- Anchors the barrel end of the cylinder that tilts an excavator's cutter.
- The cylinder's eye has an 80 mm bore with a steel bush, is 154 mm wide and has its own grease nipple.
- It sits between two lugs, each 30 mm thick with an 80 mm bore, 156 mm apart.
- A flat keeper lies against the outside of one lug and the pin's end. It holds the pin with two M12 screws, 34 mm apart about the pin's axis.
- Full push: 430 kN. The eye swings on the pin under load.
- Stone dust and water get at the joint.
- Ten a year; fitters must be able to knock it out on site.

Bending governs, because the eye is wide. Each lug takes 215 kN at its middle, 93 mm from the centre. Half the eye's load acts 38.5 mm out, so the moment is 215 × 54.5 = 11.7 kNm. On a 79.8 mm pin that is 235 N/mm², and shear is 43 N/mm². Mild steel would have little in hand, so I use quenched and tempered 42CrMo4 bar.

The eye rubs on the pin with grit about. The surface is therefore induction hardened and ground, over a core that stays tough. Ground 0.2 mm under the bores, the pin slides in by hand and leaves a film of grease.

Its length is 216 mm, flush with both lugs, so the keeper lies flat. One end has the two M12 threads, 22 mm deep. The ends are chamfered 2 mm to find the bores. The eye has its own nipple, so the pin stays undrilled for grease.

The part in FreeCAD (millimetres):

```python
"""Tool pin."""

import FreeCAD as App
import Part
from FreeCAD import Vector

PITCH = {4: 0.7, 6: 1, 8: 1.25, 10: 1.5, 12: 1.75, 16: 2, 20: 2.5, 24: 3}
LINK_PIN = 80
PIN_PLAY = 0.2
TOOL_FORK = 156
LUG = 30
FLAG_SPREAD = 17


def tapped(shape, d, level, way, depth, *points):
    """Blind threads in a face that looks along way."""
    core, end = (d - PITCH[d]) / 2, depth + 3 * PITCH[d]
    inward = Vector(0, 0, -way)
    for x, y in points:
        mouth = Vector(x, y, level)
        thread = Part.makeCylinder(d / 2, depth, mouth, inward)
        drill = Part.makeCylinder(core, end, mouth, inward)
        tip = Part.makeCone(core, 0, 0.6 * core, mouth + inward * end, inward)
        shape = shape.cut(thread.multiFuse([drill, tip]).removeSplitter())
    return shape


FLAG_BOLTS = [(0, FLAG_SPREAD), (0, -FLAG_SPREAD)]

d = LINK_PIN
length = TOOL_FORK + 2 * LUG
play = PIN_PLAY

pin = Part.makeCylinder((d - play) / 2, length, Vector(0, 0, -length))
pin = pin.makeChamfer(2, [e for e in pin.Edges if isinstance(e.Curve, Part.Circle)])
pin = tapped(pin, 12, 0, 1, 22, *FLAG_BOLTS)

result = pin.removeSplitter()
Part.show(result)
```
